A bracelet ends in a link at each side of its clasp. One part has to serve both ends: 40,000 a year.

Distances run outward along the band from the inner pin:
- At 0: a tongue 3.7 mm wide and 1.1 mm in radius, on a 1.0 mm pin that is fast in this part.
- At 9.5 mm: another 1.0 mm cross pin, also fast. At one end of the band it carries the clasp's eye, 3.5 mm wide and 1.2 mm in radius. At the other it is the bar that the clasp hooks over.
- The clasp's lid, 3.5 mm wide and 3.75 mm high at its end, must thread past the bar, and may be tilted. Once shut, the clasp is 3.7 mm wide and reaches 2.9 mm inward from the bar's axis.
- The lid's fingernail lip hangs 2.15 mm above the pins at 6.9 mm.
- When shut, the two outer pins are 4.6 mm apart.
- The band is 7.3 mm wide, with its back 1.1 mm below the pins.
- Pull 50 N; skin and sweat.

Both ends need a short fork for the tongue and a long one for the clasp, so one H-shaped piece with unequal forks covers them. It is moulded from 316L powder in a single mould, lying on its flat back in the furnace.

Both forks are 4.0 mm wide. That leaves 0.15 mm beside the shut clasp's 3.7 mm. The long fork's floor is 5.3 mm from the inner pin. With the bar in place this makes a window 3.7 mm long, just short of the lid's 3.75 mm, so the lid goes through tilted. The cross bar between the forks is 3.9 mm long.

The long arms slope down toward the tip. Beside the fingernail lip their tops are about 1.55 mm above the pins, which leaves 0.6 mm for the nail. They end 1.4 mm beyond the outer pin, with 0.9 mm of metal ahead of the hole and 1.8 mm between the two tips when shut.

Each fork is drilled 1.0 mm in line, in a jig. A ridge and a groove cross the front.

The model, in FreeCAD:

```python
"""End link."""

import math

import FreeCAD as App
import Part
from FreeCAD import Vector

WIDTH = 7.3
EYE_R = 1.1  # the tongue and the short arms are round about the inner pin
EDGE_R = 0.3
EDGE_BREAK = 0.2  # a chamfer on tongues and forks, which tumbling rounds
TONGUE_W = 3.7
FORK_W = TONGUE_W + 0.3
FORK_FLOOR = EYE_R + 0.3  # from the pin
FORK_R = 0.4
PIN_D = 1.0
SHOULDER_TOP = 1.0  # height
CROWN = 2.2  # height
CONNECTOR_SPAN = 4.8
RIDGE_R, RIDGE_TOP, RIDGE_BLEND = 1.1, 1.75, 2.5  # the arms sweep up into the ridge
END_SPAN = 9.5
END_TIP = 1.4  # beyond the outer pin
WINDOW_FLOOR = 5.3  # from the inner pin
PAD_START, PAD_R, PAD_SAG, GROOVE_R = 3.3, 1.0, 0.15, 0.2


def prism(curves):
    """A closed profile in the YZ plane, extruded over the full width."""
    face = Part.Face(Part.Wire([curve.toShape() for curve in curves]))
    face.translate(Vector(-WIDTH / 2, 0, 0))
    return face.extrude(Vector(WIDTH, 0, 0))


def cross_edges(shape):
    """The edges that run from flank to flank."""
    return [edge for edge in shape.Edges if edge.BoundBox.XLength > WIDTH / 2]


def arched(start, end, start_top, end_top, rise, radius):
    """A bar with a flat back, an arched front and rounded corners."""
    run, climb = end - start, end_top - start_top
    chord = math.hypot(run, climb)
    crest = Vector(
        0,
        (start + end) / 2 - rise * climb / chord,
        (start_top + end_top) / 2 + rise * run / chord,
    )
    a = Vector(0, start, start_top)
    b = Vector(0, start, -EYE_R)
    c = Vector(0, end, -EYE_R)
    d = Vector(0, end, end_top)
    bar = prism([
        Part.LineSegment(a, b),
        Part.LineSegment(b, c),
        Part.LineSegment(c, d),
        Part.Arc(d, crest, a),
    ])
    return bar.makeFillet(radius, cross_edges(bar))


def ridged(pad):
    """A round-ended bar, CONNECTOR_SPAN between the centres of its ends, with a ridge across its middle and the pad joined on."""
    middle = CONNECTOR_SPAN / 2
    ridge_z = RIDGE_TOP - RIDGE_R
    # only the upper half of the ridge stands out of the bar
    left = Vector(0, middle - RIDGE_R, ridge_z)
    right = Vector(0, middle + RIDGE_R, ridge_z)
    ridge = prism([
        Part.Arc(left, Vector(0, middle, RIDGE_TOP), right),
        Part.LineSegment(right, left),
    ])

    a = Vector(0, 0, -EYE_R)
    b = Vector(0, CONNECTOR_SPAN, -EYE_R)
    c = Vector(0, CONNECTOR_SPAN, EYE_R)
    d = Vector(0, 0, EYE_R)
    bar = prism([
        Part.LineSegment(a, b),
        Part.Arc(b, Vector(0, CONNECTOR_SPAN + EYE_R, 0), c),
        Part.LineSegment(c, d),
        Part.Arc(d, Vector(0, -EYE_R, 0), a),
    ])
    bar = bar.fuse(ridge).fuse(pad).removeSplitter()

    for foot, radius in ((-RIDGE_R, RIDGE_BLEND), (RIDGE_R, GROOVE_R)):
        corner = Vector(0, middle + foot, EYE_R)
        edge = min(
            cross_edges(bar),
            key=lambda e: e.CenterOfMass.distanceToPoint(corner),
        )
        bar = bar.makeFillet(radius, [edge])
    return bar


def forked(bar, span, floor):
    """An H: a fork at each end of a bar, and a pin hole through each fork."""
    for y in (FORK_FLOOR - WIDTH, floor):
        slot = Part.makeBox(FORK_W, WIDTH, 2 * CROWN, Vector(-FORK_W / 2, y, -CROWN))
        uprights = [edge for edge in slot.Edges if edge.BoundBox.ZLength > CROWN]
        bar = bar.cut(slot.makeFillet(FORK_R, uprights))

    # the rims of the slots, without the upright edges in their corners
    reach = FORK_W / 2 + 0.1
    rims = []
    for edge in bar.Edges:
        box = edge.BoundBox
        if box.XMin < -reach or box.XMax > reach:
            continue
        upright = max(box.XLength, box.YLength) < 0.01
        if not upright or edge.CenterOfMass.y > span:
            rims.append(edge)
    bar = bar.makeChamfer(EDGE_BREAK, rims)

    for y in (0, span):
        pin = Part.makeCylinder(PIN_D / 2, 2 * WIDTH, Vector(-WIDTH, y, 0), Vector(1, 0, 0))
        bar = bar.cut(pin)
    return bar


pad = arched(PAD_START, END_SPAN + END_TIP, RIDGE_TOP, SHOULDER_TOP, PAD_SAG, PAD_R)

# the edges of both flanks are rounded
bar = ridged(pad)
flanks = [face for face in bar.Faces if abs(face.CenterOfMass.x) > WIDTH / 2 - 0.01]
bar = bar.makeFillet(EDGE_R, [edge for face in flanks for edge in face.Edges])

result = forked(bar, END_SPAN, WINDOW_FLOOR)
Part.show(result)
```
